In a drone's battery, cells stand side by side in parallel pairs. This part joins the poles of one pair and hands their current to a wire. Datum: midway between the two cells, in the plane of their ends.

The cells' axes are 19 mm apart, and with their sleeves they are 19 mm across. The pair gives 60 A steadily, 30 A from each cell, with short bursts to 160 A. The plus lead, 14 AWG, is 3.4 mm thick over its insulation and lies along the valley between the cells, its centre 6.3 mm to one side of the line through their axes. It must be soldered there with a good overlap, and a thin balance wire joins at the same spot. In the opposite valley another 3.4 mm lead may pass, which must not touch.

A flat insulating card covers the cell ends, so nothing may stand up from them. It is to be welded to the poles. 8,000 a year.

Sixty amperes through a thin flat part calls for copper, here a 0.3 mm strip that a laser can weld to the poles. At 8,000 a year a blanking die pays, and one fold finishes the part.

The strip is 8 mm wide and 27 mm long, so it covers both poles. A tab 7 mm wide leaves its middle and folds down 8 mm into the valley. Its inner face lies 8 mm from the centre line, exactly where the insulated lead's side is (6.3 + 1.7). The stripped strands are only about 1.9 mm thick, so they must be pressed about 0.75 mm outward to lap on it before they are soldered. The tab clears the cell sleeves by 0.5 mm.

The tab carries the whole 60 A through 2.1 mm². Over 8 mm that is 0.066 milliohm and about 0.24 W, which is acceptable.

On the other side a round waist of 4.3 mm radius, centred on the passing lead, keeps the copper 2.6 mm away from it. The top stays flat for the card.

The part in CadQuery (millimetres):

```python
"""Pair link. Joins two cells in parallel. Its tab folds into the valley between them, and takes a lead, lapped and soldered, and a tap"""

import cadquery as cq

CELL_D = 18.6
PITCH = CELL_D + 0.4  # each cell has a fish-paper sleeve
LINK_T = 0.3
LINK_W = 8
TAB_W = 7
TAB_L = 8
TAB_BEND = 0.3
LEAD_D = 3.4
LEAD_OFFSET = 6.3
LINK_WAIST = 4.3
TAB_OFFSET = LEAD_OFFSET + LEAD_D / 2


def pair_link_plan(reach):
    """The pair link lying flat, with its tab out to x = reach; the waist on the other side clears a passing lead."""
    tab = cq.Workplane("XY").box(reach, TAB_W, LINK_T, centered=(False, True, False))
    waist = cq.Workplane("XY").center(-LEAD_OFFSET, 0).circle(LINK_WAIST).extrude(LINK_T)
    return (
        cq.Workplane("XY")
        .box(LINK_W, PITCH + LINK_W, LINK_T, centered=(True, True, False))
        .edges("|Z")
        .fillet(3)
        .union(tab)
        .cut(waist)
        .edges("|Z and (not >X)")
        .filter(lambda e: 1 < abs(e.Center().y) < LINK_WAIST)
        .fillet(1)
    )


root = TAB_OFFSET - TAB_BEND
fold = (
    cq.Workplane("XZ")
    .moveTo(root, LINK_T)
    .lineTo(root, 0)
    .radiusArc((TAB_OFFSET, -TAB_BEND), TAB_BEND)
    .lineTo(TAB_OFFSET, -TAB_L)
    .lineTo(TAB_OFFSET + LINK_T, -TAB_L)
    .lineTo(TAB_OFFSET + LINK_T, -TAB_BEND)
    .radiusArc((root, LINK_T), -(TAB_BEND + LINK_T))
    .close()
    .extrude(TAB_W / 2, both=True)
    .faces("<Z")
    .edges("|X")
    .fillet(1)
)

result = pair_link_plan(root).union(fold)
```
